The shoulder of a collaborative robot arm turns on the base and carries two equal drive units with crossing axes. 150 are needed a year.

Datum: the crossing point.

- Unit 1 stands upright, output face 278 below; unit 2 lies level, output face 107 to one side.
- Each unit, from its output face inward: body 142 across to a shoulder at 92, then a 120 pilot; twelve M5 × 80 screws on a 132 circle, put in from the output side, reach 9 past the shoulder; a 5 mm dowel on the same circle; 203 deep with its plugs.
- A lip seal of 145 outside, 5 wide, starts 3 inside each output face.
- The fixed base ends 276 below; the next link turns 105 to the side.
- Opposite unit 2, a round cover closes the end 92 out, with eight M3 screws on a 151 circle.
- A cable runs between the units.
- Emergency stop: 1,280 Nm of tilt at the bottom, 720 Nm about each axis.
- Coolant splash.

Two deep seats at right angles, joined by a cable way, make a hollow shape that would waste most of a solid block. At 150 a year it is sand cast in A356 round one core, milled from three sides, drilled and painted.

A column holds the upright unit and runs into a level barrel for the other. Its oval section changes smoothly with height. Where the wall is thinnest, about 5 mm, 1,280 Nm gives roughly 15 MPa, so casting and stiffness set the walls rather than strength.

Each seat is one line of bores from the output side: 145 for the seal, 143 clear of the gear, then the shoulder and a 120 pilot 14 mm long. The pilot centres the unit within its 0.08 of play, and a dowel hole clocks it. That hole is round with 0.04 of play, so along its own radius the dowel places the unit, not the pilot.

The barrel widens from 78 to 82 radius toward the cover, which gives the pattern its draft. Bosses under the cover's screws are only 8 mm across, so that the wall can feed them. Both mouths stop 1 mm short of the neighbouring links.

The part in CadQuery (millimetres):

```python
"""Swing. Column and shoulder barrel; holds the units of axes 1 and 2."""

import math
import cadquery as cq

SHOULDER_HEIGHT = 338
PITCH = {3: 0.5, 5: 0.8}
LEAD_IN = 0.4
SLIP = 0.04
STOCK = 2.5  # on the machined faces of castings

SEAL_W = 4
PILOT = 2
MOUTH = 3
SEAT_RING = 14

# the large joint unit
SENSOR_T = 14
DOWEL = (5, 20)  # diameter, length
GEAR_D = 142
GEAR_L = 67
GEAR_GRIP = 60
MOUNT = (132, 12, 5, 80)  # screw circle: diameter, count, thread, screw length
CASE_D = 120
CASE_FLANGE = 11
SEAT = SENSOR_T + GEAR_L + CASE_FLANGE
BACK = SEAT + SEAT_RING

BASE_H = 62
SWING_R = 82
SWING_MOUTH_R = 78
SWING_END = 92
SWING_WALL = 7
SWING_BOSS_D = 8  # slim enough for the wall to feed it
COLUMN = [(BASE_H - PILOT + MOUTH - SHOULDER_HEIGHT, 84, 84), (-215, 83, 83), (-170, 80, 81), (-125, 77, 80), (-80, 75, 81), (-40, 73, 84), (0, 70, 86)]  # z, half depth, half width
SHOULDER_OUT = -107  # the output face of unit 2
BOSS_D = 9
SEAT_Z = BASE_H - PILOT - SHOULDER_HEIGHT
SEATS = {
    1: cq.Plane((0, 0, SEAT_Z), (0, -1, 0), (0, 0, 1)),
    2: cq.Plane((0, SHOULDER_OUT, 0), (0, 0, 1), (0, 1, 0)),
}
DOWEL_ANGLES = {1: 300, 2: 30}  # so that the plugs of unit 1 pass the seat of unit 2
RIM = cq.Plane((0, SWING_END, 0), (0, 0, 1), (0, -1, 0))  # z points into the work
BARREL = cq.Plane((0, 0, 0), (0, 0, 1), (0, 1, 0))


def turn(section, face):
    """Revolves a section (radius, z) about the z axis of a face."""
    return (
        cq.Workplane(cq.Plane(face.origin, face.xDir, -face.yDir))
        .polyline(section)
        .close()
        .revolve(360, (0, 0, 0), (0, 1, 0))
    )


def tapped(spots, d, depth):
    """Blind tapped holes, with the tapping drill run on past the thread."""
    thread = spots.circle(d / 2).extrude(depth)
    return thread.union(spots.circle((d - PITCH[d]) / 2).extrude(depth + 2 * PITCH[d]))


def rim_spots(rise=0):
    return cq.Workplane(RIM).workplane(offset=-rise).polarArray((2 * SWING_R - BOSS_D - 4) / 2, 22.5, 360, 8)


def seat_room(r, end):
    """The cored way for a unit: stock in its seat, and behind the seat a room of radius r."""
    mouth, pilot = (GEAR_D + 1) / 2 - STOCK, CASE_D / 2 - STOCK
    return [(0, 0), (mouth, 0), (mouth, SEAT - STOCK), (pilot, SEAT - STOCK), (pilot, BACK), (r - 4, BACK), (r, BACK + 4), (r, end), (0, end)]


def cut_seat(body, axis):
    """A housing's bores for a unit: lip seal, gear, pilot of the motor case"""
    face = SEATS[axis]
    seal_r, gear_r, case_r = (GEAR_D + 3) / 2, (GEAR_D + 1) / 2, CASE_D / 2
    seal_end = MOUTH + SEAL_W + 1
    bores = turn([(0, MOUTH), (seal_r, MOUTH), (seal_r, seal_end), (gear_r, seal_end), (gear_r, SEAT), (case_r, SEAT), (case_r, BACK + 1), (0, BACK + 1)], face)
    lead = turn([(0, MOUTH), (seal_r + LEAD_IN, MOUTH), (seal_r, MOUTH + LEAD_IN), (0, MOUTH + LEAD_IN)], face)

    ring = cq.Workplane(face).workplane(offset=SEAT)
    circle_d, count, thread, length = MOUNT
    screws = tapped(ring.polarArray(circle_d / 2, 15, 360, count), thread, length - GEAR_GRIP - CASE_FLANGE + 1.5)
    a = math.radians(DOWEL_ANGLES[axis])
    dowel = (
        ring.pushPoints([(circle_d / 2 * math.cos(a), circle_d / 2 * math.sin(a))])
        .circle((DOWEL[0] + SLIP) / 2)
        .extrude(DOWEL[1] / 2 + 1)
    )
    return body.cut(bores).cut(lead).cut(screws).cut(dowel)


def column():
    return cq.Workplane(obj=cq.Solid.makeLoft([
        cq.Wire.makeEllipse(width, depth, cq.Vector(0, 0, z), cq.Vector(0, 0, 1), cq.Vector(0, 1, 0))
        for z, depth, width in COLUMN
    ]))


def swing_skin():
    mouth = SHOULDER_OUT + MOUTH
    barrel = turn([(0, mouth - 40), (SWING_MOUTH_R - 0.8, mouth - 40), (SWING_R + 0.8, SWING_END + 40), (0, SWING_END + 40)], BARREL)
    # the fillet runs round the joint of column and barrel
    skin = (
        barrel.union(column())
        .edges(cq.selectors.BoxSelector((-120, -100, -120), (120, 100, 0), boundingbox=True))
        .fillet(10)
    )
    span = cq.Workplane("XY").box(400, SWING_END - mouth, 500, centered=False).translate((-200, mouth, -300))
    return skin.intersect(span)


def swing_room():
    r = SWING_R - SWING_WALL - 2
    top = -SEAT_Z - 30
    room = turn(seat_room(r, BACK + 30)[:-1] + [(r - 9, top), (0, top)], SEATS[1])
    room = room.cut(cq.Workplane(SEATS[2]).circle(SWING_MOUTH_R).extrude(BACK))
    room = room.union(turn(seat_room(r, SWING_END - SHOULDER_OUT + STOCK), SEATS[2]))
    # bosses under the screws of the cover; they are taken out of the casting's room
    bosses = rim_spots(STOCK + 1).circle(SWING_BOSS_D / 2).extrude(13 + STOCK + 1)
    return room.cut(bosses)


swing = swing_skin().cut(swing_room())
swing = cut_seat(swing, 1)
swing = cut_seat(swing, 2)
swing = swing.cut(tapped(rim_spots(), 3, 7))

result = swing
```
